Each of two tail idlers on a chip conveyor turns on a pair of sealed 25 x 47 x 12 mm ball bearings on a fixed axle of 24.98, and one ring design is wanted for both sides of each idler: outside, it fills the 18.15 between bearing and casing wall and carries the axle; inside, it holds the bearings in place along the axle. The bearings' inner rings are 32 across, and the idler's 46.985 bore runs on 4 past them. The axle is pushed through from one side and has necks 24 across and 9 wide, level with the middle of each ring, for M8 set screws. A jam on the return run can load the ring at one wall with 2 x 3,900 = 7,800 N; coolant with fine chips surrounds it, and 800 are needed a year.

One shape does both jobs: welded to the wall it is the axle's support, and loose on the axle it is a set collar. It is turned from S235 bright bar, which welds without trouble.

A nose 31 across and 1 long bears on the bearing's inner ring only. Without it, the full face would rub on the outer ring, which turns.

The body is 46 across and reaches 3 into the idler's bore. That leaves a gap of 0.5 all round, which is packed with grease to keep chips away from the bearing's seal.

The bore is 25.2, so the axle has 0.22 of play. The two supports are welded in far apart and won't line up exactly. The axle's neck and the chamfers leave about 8 of the length in contact, so a jam presses on the bore with 7,800 / (25 x 8) = 39 MPa.

One M8 thread runs through the 10.4 thick wall at mid-length, over the axle's neck. The edges of body and bore are chamfered 0.5.

The model, in FreeCAD:

```python
"""Axle boss. Welded to a side plate, or loose as a set collar. Its nose bears on a bearing's inner ring, and its rim closes the idler's bore to a greased gap of 0.5."""

import FreeCAD as App
import Part
from FreeCAD import Vector

M8 = 8
PLATE = 3
SHEET = 2
WIDTH = 597
SIDE_Y = WIDTH / 2 - SHEET  # outer face of a side plate
INSIDE_Y = SIDE_Y - PLATE
LINK_T = 2.5
LINK_INSIDE = 10
LINK_PLAY = 0.15
OVER_CHAINS = 559
CHAIN_Y = (OVER_CHAINS - LINK_INSIDE) / 2 - 2 * LINK_T - LINK_PLAY
AXLE_HOLE = 25.2
LEAD_IN = 0.5
TAIL_BEARING_W = 12
BOSS_D, BOSS_NOSE, BOSS_NOSE_L, BOSS_Y = 46, 31, 1, CHAIN_Y + TAIL_BEARING_W / 2
BOSS_L = INSIDE_Y - BOSS_Y


def rims(part, d):
    """The round edges of that diameter."""
    return [e for e in part.Edges if isinstance(e.Curve, Part.Circle) and abs(2 * e.Curve.Radius - d) < 1e-3]


boss = Part.makeCylinder(BOSS_NOSE / 2, BOSS_NOSE_L)
boss = boss.fuse(Part.makeCylinder(BOSS_D / 2, BOSS_L - BOSS_NOSE_L, Vector(0, 0, BOSS_NOSE_L))).removeSplitter()
boss = boss.cut(Part.makeCylinder(AXLE_HOLE / 2, BOSS_L + 2, Vector(0, 0, -1)))  # with play, as the two bosses are welded in apart
boss = boss.makeChamfer(LEAD_IN, rims(boss, BOSS_D) + rims(boss, AXLE_HOLE))
boss = boss.cut(Part.makeCylinder(M8 / 2, BOSS_D, Vector(0, 0, BOSS_L / 2), Vector(1, 0, 0)))

result = boss
Part.show(result)
```
